An encoder's plastic cup needs an earthed metal screen round its outside, against electrical noise from the motor it sits on.

Measure from the cup's lower shoulder, upward. The cup is 34.0 mm across there, narrowing by 0.2 mm to its top at 9.8. On it lies a circuit board, 34 mm across, whose upper face is at 11.0. The board has ground pads at its edge on two opposite sides, open to solder from above. Two thin lamp wires must pass outside the screen under a cap, so it may stand out no further than 17.7 mm from the axis. It goes on from above after the board is screwed down, and must stay put by itself for soldering. Quantity: 20,000 a year.

The screen has to grip the cup, take solder and stay thin, so I form it from 0.3 mm steel strip and tin it. A multi-slide tool cuts and bends it in one run.

The band is 5.3 mm wide and open by a gap of about 1.2 mm, so it can spring over the cup. Its round parts have a 17.25 mm inside radius, free of the plastic. Two opposite flats lie 17.0 mm from the axis once fitted; they press on the cup and hold the band while it is soldered. Formed 34.0 mm apart, just as wide as the cup, they would only touch it. So the tool bends the band 1.3° further opposite the gap, to 33.6 mm across the flats when free; on the cup the gap opens to about 2.1 mm. Each flat then presses with about 0.12 N, and at a friction of 0.2 the two hold 0.05 N, three times the band's weight. Outside it reaches about 17.6 mm once fitted.

From each flat a tab 5 mm wide rises past the board's edge and turns in at 11.0 mm, with a lip of 1.7 mm on the ground pad. The lips also set the height. The band covers only the lower half of the wall; above it there are just the tabs, so its effect has to be tested. There is also a 1.8 mm hole in the strip.

CAD program (CadQuery, mm):

```python
"""Shield band, drawn free; the cup pushes its flats apart. Screens the encoder's cup. Its two flats spring against the cup, and the lips of their tabs are soldered to the board's ground."""

import math
import cadquery as cq

ENCODER_D = 34
ENCODER_H = 12.8
SKIRT_H = 3
BAND_R = 17.25
BAND_T = 0.3
BAND_W = 5.3
BAND_GAP = 4
SPRING = 0.2  # the cup pushes each flat out by this much
TAB_W, TAB_LIP, TAB_R = 5, 1.7, 0.15
BAND_HOLE, BAND_HOLE_ANGLE = 1.8, 199
BOARD_T = 1.2


def lean(depth, angle):
    return depth * math.tan(math.radians(angle))


TAB_BEND = ENCODER_H + BOARD_T - SKIRT_H

flat = ENCODER_D / 2 - SPRING


# The band's two halves are set in by SPRING, and meet in a slight bend opposite the gap
def flattened_disc(radius, half_width):
    return (
        cq.Workplane("XY")
        .center(0, SPRING)
        .circle(radius)
        .extrude(BAND_W)
        .intersect(cq.Workplane("XY").center(0, -SPRING).circle(radius).extrude(BAND_W))
        .intersect(cq.Workplane("XY").rect(2 * radius, 2 * half_width).extrude(BAND_W))
    )


inside = flattened_disc(BAND_R, flat)
gap = cq.Workplane("XY").box(ENCODER_D, lean(BAND_R, BAND_GAP), BAND_W, centered=(False, True, False))
band = flattened_disc(BAND_R + BAND_T, flat + BAND_T).cut(inside).cut(gap)

tab = (
    cq.Workplane("YZ")
    .polyline([
        (flat, BAND_W),
        (flat + BAND_T, BAND_W),
        (flat + BAND_T, TAB_BEND + BAND_T),
        (flat - TAB_LIP, TAB_BEND + BAND_T),
        (flat - TAB_LIP, TAB_BEND),
        (flat, TAB_BEND),
    ])
    .close()
    .extrude(TAB_W / 2, both=True)
    .edges("|X")
    .edges(">Y")
    .edges(">Z")
    .fillet(TAB_R + BAND_T)
)
band = band.union(tab).union(tab.mirror("XZ"))

hole = (
    cq.Workplane("YZ")
    .circle(BAND_HOLE / 2)
    .extrude(ENCODER_D)
    .rotate((0, 0, 0), (0, 0, 1), BAND_HOLE_ANGLE)
    .translate((0, 0, BAND_W / 2))
)

result = band.cut(hole)
```
